Payload modules of up to 1.7 kg bolt to this plate, which hangs under a drone at the end of a central post. From the centre of its top face, the modules' M6 screws come in pairs 17 mm apart, at 40 and 74 mm, in five equally spaced directions, and each needs a flat seat for a 12 mm washer underneath. The post's fitting stands on top, 47 mm across, with a 19.9 mm pilot that reaches 3 mm down and four M3 threads on a 37 mm circle; those screws come from below and must stay within the plate's depth. The fitting's cable socket looks out midway between two of the five directions, and the threads, a quarter turn apart, start 45° from it. A hard landing loads the plate with 435 N, spread over at least three of the five directions. Outdoor use, two plates a year, and every gram counts against a take-off limit.

The screws lie along five directions, so metal is needed only there: five lobes, 38 mm wide and reaching 89 mm out, with 14 mm radii where they meet.

A flat 3 mm sheet would carry the load out in the lobes but bend easily. I mill the plate from 8 mm 6061-T6 and hollow it from below, which leaves a 3 mm skin and a 3 mm rim. Across a pair of holes the rim makes the lobe about seven times as stiff as the skin alone. With a third of the landing load at the outer pair, the moment at the inner pair is 145 N × 34 mm = 4.9 N m, about 65 MPa. The skin works hardest at the M3 screws, where no rim helps it: a landing pulls the plate down, away from the post's fitting, so it hangs by their heads. There 145 N × 55.5 mm = 8.0 N m on a fifth of their circle, 20.5 mm of 3 mm skin once the holes are taken off, makes about 260 MPa. 6061-T6 is only sure to bear 240 MPa before it yields, so the plate as drawn can stay bent after a hard landing. The skin must be 4 mm thick within 30 mm of the centre, with the extra left on underneath: that brings the stress at the screws down to about 150 MPa, adds 7 g and stays clear of the M6 washers.

The hollow also gives every 12 mm washer a flat seat, with 0.6 mm to spare at the tightest. The M3 heads from below sit inside it too. A 20 mm centre hole takes the pilot. The outer edges are rounded to 2 mm for handling, and the plate is anodised.

The model, in CadQuery:

```python
"""Payload plate."""

from math import cos, pi, radians, sin
import cadquery as cq

M3_CLEAR = 3.4
M6_CLEAR = 6.6
EDGE = 0.5
COLLAR_PCD = 37
COLLAR_PILOT_D = 20
LOBES, LOBE_START, LOBE_R, LOBE_W, LOBE_BLEND, PAYLOAD_T, PAYLOAD_EDGE = 5, 45, 89, 38, 14, 8, 2
LOBE_HOLE_RS, LOBE_HOLE_PITCH = (40, 74), 17
PAYLOAD_RIM, PAYLOAD_SKIN = 3, 3  # hollow underneath, with room for an ISO 7089 M6 washer at every hole
OUTLET_ANGLE = LOBE_START + 180 / LOBES  # the fitting's cable socket looks this way, midway between two lobes
BOTH = (1, -1)


def polar(r, angle, across=0):
    """The point r out along a direction, and across to its left."""
    a = radians(angle)
    return r * cos(a) - across * sin(a), r * sin(a) + across * cos(a)


COLLAR_SCREWS = [polar(COLLAR_PCD / 2, 45 + 90 * k) for k in range(4)]
PAYLOAD_SCREWS = [polar(x, OUTLET_ANGLE, y) for x, y in COLLAR_SCREWS]
LOBE_HOLES = [polar(r, LOBE_START + k * 360 / LOBES, s * LOBE_HOLE_PITCH / 2) for k in range(LOBES) for r in LOBE_HOLE_RS for s in BOTH]


def lobes(top, inset=0):
    """The five-lobed block, PAYLOAD_T down from top, drawn in by inset all round."""
    reach = LOBE_R - LOBE_W / 2
    half = LOBE_W / 2 - inset
    corner = half / sin(pi / LOBES)  # where the sides of neighbouring lobes meet
    outline = cq.Workplane("XY", origin=(0, 0, top)).moveTo(*polar(corner, LOBE_START - 180 / LOBES))
    for k in range(LOBES):
        angle = LOBE_START + k * 360 / LOBES
        outline = (
            outline.lineTo(*polar(reach, angle, -half))
            .threePointArc(polar(reach + half, angle), polar(reach, angle, half))
            .lineTo(*polar(corner, angle + 180 / LOBES))
        )
    return (
        outline.close()
        .extrude(-PAYLOAD_T)
        .edges("|Z")
        .edges(cq.selectors.BoxSelector((-40, -40, -20), (40, 40, 20)))
        .fillet(LOBE_BLEND + inset)
    )


plate = (
    lobes(0)
    .faces("|Z")
    .edges()
    .fillet(PAYLOAD_EDGE)
    .cut(lobes(-PAYLOAD_SKIN, PAYLOAD_RIM))
    .faces(">Z")
    .workplane(origin=(0, 0, 0))
    .cskHole(COLLAR_PILOT_D, COLLAR_PILOT_D + 2 * EDGE, 90)
    .pushPoints(PAYLOAD_SCREWS)
    .hole(M3_CLEAR)
    .pushPoints(LOBE_HOLES)
    .hole(M6_CLEAR)
)

result = plate
```
